On a hand exoskeleton the index finger's servo stands at the outer edge, with its lead coming out of its back. This part guides and guards the lead round the servo.

Datum: on the base under the servo's shaft, in the finger linkage's middle plane; x outward, y toward the wrist, z up.

- The servo's back is at x 35.75, from y −9.8 to 9.8.
- The lead's outlet is at y 0, z 29.7. It is 5 mm wide and stands out 1.6 mm.
- The lead is three 1 mm cores. It must leave inboard near x 18.5, y 14, z 31.
- The servo's holder has its side at y 11.6. A boss on it, x 19 to 25 and z 20 to 25.5, ends at y 15.3, with a hole for a 2.2 mm tapping screw at x 22, z 23.
- Another duct begins at y 19.5, and another servo ends at x 13.8.
- The part goes on after the lead is laid.
- A 30 N knock may hit its front end.
- Ten a year.

Because the lead is already in place, the duct is an L-shaped channel open toward the servo. It is sintered in PA12, since the shape is hollow and only ten are needed.

The upper channel, z 26.5 to 33, takes the outlet and the cores. Below it runs a closed box section, 5 × 6.5 mm outside with 1 mm walls, which carries the knock. A vertical 30 N at the nose, 22 mm from the corner, gives 30 × 22 / 28 = 24 MPa there. A 4 mm opening behind the nose and another beside the screw's seat let the powder out.

The corner is rounded at 9 mm and the nose at 4.5 mm, so that a knock glances off. One screw holds the duct, with its head sunk 0.8 mm and 1.9 mm of nylon under it. A pocket fits over the boss with 0.2 mm of play at its outer side and top.

The part in OpenSCAD (millimetres):

```openscad
// Outer duct right. Goes over a servo's lead from the outlet round the back.
// With inner = true the program draws the next servo's duct instead, whose nose is open to take this lead in.

$fn = 96;
eps = 0.01;

PLAY = 0.2;  // a side, in printed pockets
TAPPING_CLEAR = 2.4;
TAPPING_HEAD = 4.6;
SERVO_W = 19.6;
SERVO_H = 25;
CRANK_T = 5;
CRANK_IN = 3.25;
// of a servo's holder: under the screws, and round the case
WALL = 2;
SKIN = 1.6;
FACE = CRANK_IN + CRANK_T + 0.5 + WALL;
POCKET_HALF = SERVO_W / 2 + PLAY;
CRADLE_HALF = POCKET_HALF + SKIN;
CRADLE_WRAP = 25;
DUCT_IN = FACE + SERVO_H + PLAY;
DUCT_OUT = 41;
DUCT_BACK = 18;
DUCT_Z = [20, 34];
DUCT_WALL = 1;
DUCT_SCREW = [22, 23];
DUCT_BOSS = 15.3;
DUCT_BOSS_TOP = 25.5;
// lengths of the screw's seat and of the box section's powder hole
DUCT_SEAT = 12;
DUCT_VENT = 4;
DUCT_NOSE_R = 4.5;
DUCT_BACK_R = 9;
DUCT_RIM_R = 1.2;

side = 1;
inner = false;

nose = inner ? -3 : -7.5;
end = inner ? FACE : 18.5;
inside = CRADLE_HALF + PLAY;
low = DUCT_Z[0];
high = DUCT_Z[1];
floor_z = DUCT_BOSS_TOP + 1;
start = inner ? nose - eps : nose + DUCT_NOSE_R;
mouth = inner ? nose + 2.5 : start;

// A block between two values on each axis.
module span(x, y, z) {
    translate([x[0], y[0], z[0]])
        cube([x[1] - x[0], y[1] - y[0], z[1] - z[0]]);
}

// A round hole's room, from the back face inwards.
module bore(diameter, depth) {
    translate([DUCT_SCREW[0], DUCT_BACK + eps, DUCT_SCREW[1]])
        rotate([90, 0, 0])
            cylinder(d = diameter, h = depth + eps);
}

// A disc as high as the duct, with rounded rims.
module disc(r) {
    rotate_extrude()
        hull() {
            translate([0, low]) square([r - DUCT_RIM_R, high - low]);
            for (z = [low + DUCT_RIM_R, high - DUCT_RIM_R])
                translate([r - DUCT_RIM_R, z]) circle(DUCT_RIM_R);
        }
}

// The duct's outer faces, with the room for the servo still filled.
module outside() {
    nose_y = nose + (inner ? -1 : 1) * DUCT_NOSE_R;
    hull()
        for (x = [0, DUCT_OUT]) {
            translate([x == 0 ? 0 : x - DUCT_BACK_R, DUCT_BACK - DUCT_BACK_R, 0])
                disc(DUCT_BACK_R);
            translate([x == 0 ? 0 : x - DUCT_NOSE_R, nose_y, 0])
                disc(DUCT_NOSE_R);
        }
}

module plan() {
    polygon([
        [DUCT_IN, nose - 1], [DUCT_OUT + 1, nose - 1],
        [DUCT_OUT + 1, DUCT_BACK + 1], [end, DUCT_BACK + 1],
        [end, inside], [DUCT_IN, inside]
    ]);
}

module side_view() {
    if (inner)
        translate([nose, low]) square([DUCT_BACK + 1 - nose, high - low]);
    else  // the nose is round from the side, too
        hull() {
            translate([nose + DUCT_NOSE_R, low])
                square([DUCT_BACK + 1 - nose - DUCT_NOSE_R, high - low]);
            for (z = [low + DUCT_NOSE_R, high - DUCT_NOSE_R])
                translate([nose + DUCT_NOSE_R, z]) circle(DUCT_NOSE_R);
        }
}

// The lead's way, open towards the servo.
module way() {
    corner = [DUCT_OUT - DUCT_BACK_R, DUCT_BACK - DUCT_BACK_R];
    left = end - eps;
    hull() {
        translate(corner) circle(DUCT_BACK_R - DUCT_WALL);
        translate([left, start])
            square([corner[0] - left, DUCT_BACK - DUCT_WALL - start]);
        translate([left, start])
            square([DUCT_OUT - DUCT_WALL - left, corner[1] - start]);
    }
}

// a box section under the way; the powder leaves it behind the nose and beside the screw's seat
module box_section() {
    difference() {
        way();
        translate([0, mouth - DUCT_BACK])
            square([DUCT_OUT, DUCT_BACK]);
        translate([DUCT_SCREW[0] - DUCT_SEAT / 2, DUCT_BOSS])
            square([DUCT_SEAT, DUCT_BACK]);
        translate([CRADLE_WRAP, mouth + DUCT_VENT])
            square([DUCT_IN + DUCT_WALL - CRADLE_WRAP, inside + DUCT_WALL - mouth - DUCT_VENT]);
    }
}

module duct() {
    difference() {
        intersection() {
            outside();
            translate([0, 0, low - 1])
                linear_extrude(high - low + 2) plan();
            rotate([90, 0, 90])
                linear_extrude(DUCT_OUT + 1) side_view();
        }
        translate([0, 0, floor_z])
            linear_extrude(high - DUCT_WALL - floor_z) way();
        translate([0, 0, low + DUCT_WALL])
            linear_extrude(floor_z - low - 2 * DUCT_WALL) box_section();
        span([DUCT_SCREW[0] - 3 - PLAY - 1, CRADLE_WRAP + PLAY],
             [inside - eps, DUCT_BOSS],
             [low - eps, DUCT_BOSS_TOP + PLAY]);
        bore(TAPPING_CLEAR, 4);
        bore(TAPPING_HEAD, 0.8);
    }
}

mirror([side < 0 ? 1 : 0, 0, 0]) duct();
```
